Inspectors must be able to look into a compressor's air tank, so each dished end gets a threaded opening with a plug.
- The plug has a G2 parallel thread, 22 mm long under a hexagon of 65 mm across flats. It seals on a flat copper ring, 60 mm bore, 68 mm outside and 2.5 mm thick.
- The part is welded into the crown of a steel dished end, 456 mm across and 4 mm thick, with a 5 mm fillet outside. The hole there is cut to suit it.
- It has to make up for the metal that this hole removes.
- Relief pressure is 10 bar, and the water test is at 15 bar. On the plug that is 1.5 x π / 4 x 59.6² = 4.2 kN.
- The sealing face must stay flat after welding.
- Quantity: 800 a year, two per tank.

This is a thick ring of mild steel, 80 mm outside and 26 mm long, with G2 cut right through. S235 welds readily to the dished end. Turning it from tube saves boring out a 57 mm core.

The wall outside the thread is (80 - 59.6) / 2 = 10.2 mm. Cut through the axis, the ring has 2 x 10.2 x 26 = 530 mm² of metal, against the 80 x 4 = 320 mm² that its hole takes from the dished end.

With the copper ring in place, 22 - 2.5 = 19.5 mm of the plug's thread engage. The 4.2 kN then shear the thread at about 4200 / (π x 57 x 19.5 / 2) = 2.4 MPa.

The length also lets the boss stand well out of the crown, so the fillet stays clear of the sealing face. A 2 mm chamfer on the outer edge leaves that face 76 mm across, enough for the 68 mm ring.

CAD program (OpenSCAD, mm):

```openscad
// Inspection boss.

$fn = 192;

G2 = 59.61;  // major diameter of the thread, which is drawn as a plain hole
BOSS_D = 80;
BOSS_L = 26;
CHAMFER = 2;

eps = 0.01;

module round_bar(d, z0, z1) {
    translate([0, 0, min(z0, z1)])
        cylinder(d = d, h = abs(z1 - z0));
}

module boss() {
    difference() {
        union() {
            round_bar(BOSS_D, -BOSS_L, -CHAMFER);
            // chamfered top edge
            translate([0, 0, -CHAMFER])
                cylinder(d1 = BOSS_D, d2 = BOSS_D - 2 * CHAMFER, h = CHAMFER);
        }
        round_bar(G2, -BOSS_L - eps, eps);
    }
}

boss();
```
